- Needed: 20,000 a year, one for each small outer-rotor motor.
- Job: keep six coils off the rear half of the stator core and stop their wire from sliding outward.
- Datum: core's rear face, z away from the core.
- Core, 2.8 mm high: yoke flats 5.8 mm from the axis, six teeth 3.3 mm wide, pole shoes from 11.4 mm. Another insulator covers the front half.
- Wire 0.25 mm, wound 1 mm thick over the former.
- An 8.66 mm fixed tube on the axis ends at z 0.3.
- Rotor: a 7 mm hub turns on the axis from z 0.7, and the cup's back turns at z 2.3. Keep at least 0.3 mm clear.
- Winding temperature up to 113 °C, 9 V.
- Thinnest wall that our moulding shop runs: 0.8 mm.

The cup turning at z 2.3 limits the height. A 0.8 mm saddle and 1 mm of wire reach z 1.8. The outer cheeks stand 1.9 mm high, just above the wire, and leave 0.4 mm to the cup.

The piece is moulded in PBT-GF30, which bears 130 °C. Six formers on one hub go on the core in a single push. The saddles' edges are rounded to 0.8 mm so that they don't kink the wire.

The liners hang 1.25 mm into the slots with 0.1 mm of play to the steel. That is under half the core's height, so the piece seats on the core whatever the other half does. Cheeks 8.4 mm wide hold the 7.1 mm wide coils.

The hub is a six-sided wall cored out above a 0.8 mm floor, for an even thickness. Its 9.5 mm bore clears the tube by 0.4 mm and the rotor hub by more than 1 mm.

The model, in CadQuery:

```python
"""Rear insulator."""

import math
import cadquery as cq

SHOULDER_D = 9.2  # of the fixed shoulder at the core's front face; both insulators have the bore that clears it
TEETH = 6
SHEETS = 8
SHEET_T = 0.35
CORE_H = SHEETS * SHEET_T
YOKE_R = 5.8  # to the flats that the teeth stand on
TOOTH_W = 3.3
SHOE_R = 11.4  # to the underside of the pole shoes
CORE_CORNER = 0.2
WALL = 0.8
LINER_PLAY = 0.1  # to the core, a side; the varnish fills it
LINER_H = CORE_H / 2 - 0.15  # both halves seat on the core before they meet
LINER_R = YOKE_R + LINER_PLAY
LINER_W = TOOTH_W + 2 * LINER_PLAY
CHEEK_R = SHOE_R - LINER_PLAY  # to its outer face
CHEEK_H = 1.9  # above the core's face
CHEEK_W = 8.4
INSULATOR_BORE = SHOULDER_D + 0.3
COIL_R = LINER_R + WALL  # its inner end
COIL_L = CHEEK_R - WALL - COIL_R
FORMER_W = LINER_W + 2 * WALL


def hub_prism(r, z, h):
    """A prism with a flat, at r from the axis, to each tooth."""
    return (
        cq.Workplane("XY", origin=(0, 0, z))
        .polygon(TEETH, 2 * r / math.cos(math.pi / TEETH))
        .extrude(h)
        .rotate((0, 0, 0), (0, 0, 1), 180 / TEETH)
    )


def insulator_half(cheek_h):
    """Half a coil former for each tooth, on one hub. The core's face lies at z = 0, and the liners hang into the slots."""
    # Hub, and the outer cheeks
    half = hub_prism(COIL_R, -LINER_H, LINER_H + CHEEK_H)
    cheeks = (
        cq.Workplane("XY", origin=(0, 0, -LINER_H))
        .polarArray(CHEEK_R - WALL / 2, 0, 360, TEETH)
        .rect(WALL, CHEEK_W)
        .extrude(LINER_H + cheek_h)
    )
    half = half.union(cheeks)

    # Saddles over the teeth, rounded for the wire
    saddle = (
        cq.Workplane("XY", origin=(COIL_R, 0, -LINER_H))
        .box(COIL_L, FORMER_W, LINER_H + WALL, centered=(False, True, False))
        .edges("|X and >Z")
        .fillet(WALL)
    )
    for k in range(TEETH):
        half = half.union(saddle.rotate((0, 0, 0), (0, 0, 1), k * 360 / TEETH))

    # Room for the core
    room = hub_prism(LINER_R, -LINER_H, LINER_H)
    tooth = (
        cq.Workplane("XY", origin=(0, 0, -LINER_H))
        .box(CHEEK_R, LINER_W, LINER_H, centered=(False, True, False))
    )
    shoe = (
        cq.Workplane("XY", origin=(CHEEK_R, 0, -LINER_H))
        .box(WALL, CHEEK_W, LINER_H, centered=(False, True, False))
    )
    tooth = tooth.union(shoe)
    for k in range(TEETH):
        room = room.union(tooth.rotate((0, 0, 0), (0, 0, 1), k * 360 / TEETH))
    room = (
        room.edges("|Z")
        .filter(lambda e: YOKE_R < math.hypot(e.Center().x, e.Center().y) < SHOE_R + WALL / 4)
        .fillet(CORE_CORNER)
    )
    half = half.cut(room)

    # The hub is cored out to an even wall, and bored for the tube
    pocket = (
        hub_prism(LINER_R, WALL, CHEEK_H)
        .edges("|Z")
        .fillet(WALL)
        .faces("<Z")
        .edges()
        .fillet(WALL / 2)
    )
    bore = cq.Workplane("XY").circle(INSULATOR_BORE / 2).extrude(WALL)
    return half.cut(pocket).cut(bore)


result = insulator_half(CHEEK_H)
```
